We need the pivot for the gripping cam of a rope clamp. Measure from the middle of the rope, z = 0, with z positive toward the back. The cam's hub has a 6.6 mm bore and reaches from z = -12.2 to 6.8. An aluminium wall stands on each side, 5 mm thick, with inside faces at z = 7 and z = -13; both will be drilled to suit your part.

The cam must swing freely through 64° after assembly, and the walls must not be drawn together onto it. Worst load is 7.0 kN across the pivot at z = 0. The joint is never opened again, and it lives in mud and water. 8,000 a year.

The back wall is nearer to the load and takes 15.5 / 25 = 62% of it, or 4.3 kN. A 6.4 mm shank has 32.2 mm², so the shear is 134 MPa. Cold-drawn 304 yields at 500 MPa in tension, about 290 in shear; it also resists rust and is ductile enough to form a head.

So the axle is a solid rivet, turned from bar, with its tail spun over at assembly. The danger is that spinning pulls the walls onto the hub. A shoulder 26.2 mm under the head prevents that: it seats 1.2 mm inside the front wall, and only the last 3.8 mm of that wall is clamped. Placed there, it also leaves the full 6.4 mm at both shear planes. The tail behind it is 5.4 mm thick and spins out to 8 mm; the head is 8.2 mm across and 1.5 mm high.

CAD program (CadQuery, mm):

```python
"""Axle, drawn with its tail spun over. Here z = 0 is under the head, on the outside of the back wall: 12 mm behind the middle of the rope."""

import cadquery as cq

PLAY = 0.1
SHEET = 5  # in 7075-T6, for the 4 kN hold test of EN 567
INSIDE, HOOD_FRONT = 14, 13  # width of the rope's channel, half of it on each side of the rope's middle; from that middle to the inside of the front wall
BACK = INSIDE / 2 + SHEET
AXLE_D = 6.5
AXLE_TAIL = 5.5
SHOULDER_IN = 1.2  # a rivet's shoulder lies so deep in the far wall, clear of the shear plane
AXLE_SHOULDER = BACK + HOOD_FRONT + SHOULDER_IN
AXLE_HEAD = (8.2, 1.5, 0.6)
AXLE_STEPS, AXLE_SPUN = [(AXLE_D - PLAY, AXLE_SHOULDER), (AXLE_TAIL - PLAY, BACK + HOOD_FRONT + SHEET)], (8, 1.4, 0.6)

head_d, head_h, head_edge = AXLE_HEAD
(shank_d, shoulder), (tail_d, tail_end) = AXLE_STEPS
spun_d, spun_h, spun_edge = AXLE_SPUN

result = (
    cq.Workplane("XY")
    .circle(head_d / 2)
    .extrude(head_h)
    .faces(">Z")
    .edges()
    .chamfer(head_edge)
    .faces("<Z")
    .workplane()
    .circle(shank_d / 2)
    .extrude(shoulder)
    .faces("<Z")
    .workplane()
    .circle(tail_d / 2)
    .extrude(tail_end - shoulder)
    .faces("<Z")
    .workplane()
    .circle(spun_d / 2)
    .extrude(spun_h)
    .faces("<Z")
    .edges()
    .chamfer(spun_edge)
)
```
